Two hoses stay connected to the top of a robot's paint can. The operator changes cans several times a day, so whatever closes the can must not twist them. A separate insert carries the hoses; this part holds the insert down. Heights are from the neck's rim.

- Neck: DIN 51, outside thread 55 mm with 5 mm pitch, 20 mm long. The can's shoulder is 27 mm below the rim.
- Insert: a flange 49 mm across and 3 mm thick lies on the rim. Above it a 44 mm boss rises to 9 mm and must stand still while this part turns.
- Done up by hand.
- Line paint, water and sun. 400 a year.

The hoses stand still only if the thread turns without them, so the part is an open screw ring. At 400 a year a mould doesn't pay. I turn it from UV-stabilised acetal bar, which machines well and doesn't rust.

The ring is 64 mm across and leaves 4.5 mm of wall outside the thread. Its skirt reaches 20 mm down the neck, as far as the thread goes, and stays 7 mm off the can's shoulder. The thread runs about three turns.

At the top a 5 mm thick lip closes in to 44.5 mm. It overlaps the insert's flange by 2.25 mm all round and presses it on the rim, while the 44 mm boss has 0.25 mm of play each side. The outside edges are chamfered for the hand.

CAD program (build123d, mm):

```python
"""Can cap. A screw ring: it turns alone, so that the hoses don't wind round each other."""

from build123d import *

NECK_D = 55
CAP_D, CAP_H, CAP_T, CAP_BORE = 64, 28, 8, 44.5
INSERT_T = 3
CAP_OUTSIDE = [(CAP_D, CAP_T - CAP_H, 1), (CAP_D, CAP_T, 2)]


def outline(points):
    """A face through points (u, v); a third number rounds that corner."""
    with BuildSketch() as sketch:
        Polygon(*[p[:2] for p in points], align=None)
        for u, v, radius in (p for p in points if len(p) > 2):
            fillet(sketch.vertices().sort_by_distance((u, v, 0))[0], radius)
    return sketch.sketch.face()


def chamfered(profile, inside=False):
    """A turned outline as points (radius, z), with its chamfers."""
    points = [Vector(p[0] / 2, p[1]) for p in profile]
    face = Vector(1 if inside else -1, 0)
    near, out = [points[0] + face, *points, points[-1] + face], []
    for k, p in enumerate(profile):
        here = points[k]
        out += [here + (other - here).normalized() * p[2] for other in (near[k], near[k + 2])] if len(p) > 2 else [here]
    return [(p.X, p.Y) for p in out]


def turned(outside, inside=None, mode=Mode.ADD):
    """Revolves an outside, and a bore, about z."""
    bore = chamfered(inside, True) if inside else [(0, outside[0][1]), (0, outside[-1][1])]
    revolve(Plane.XZ * outline(chamfered(outside) + bore[::-1]), Axis.Z, mode=mode)


def ring(d, bore, low, high, mode=Mode.ADD):
    turned([(d, low), (d, high)], bore and [(bore, low), (bore, high)], mode)


with BuildPart() as cap:
    turned(CAP_OUTSIDE)
    ring(NECK_D, 0, CAP_T - CAP_H, INSERT_T, Mode.SUBTRACT)
    ring(CAP_BORE, 0, INSERT_T, CAP_T, Mode.SUBTRACT)

result = cap.part
```
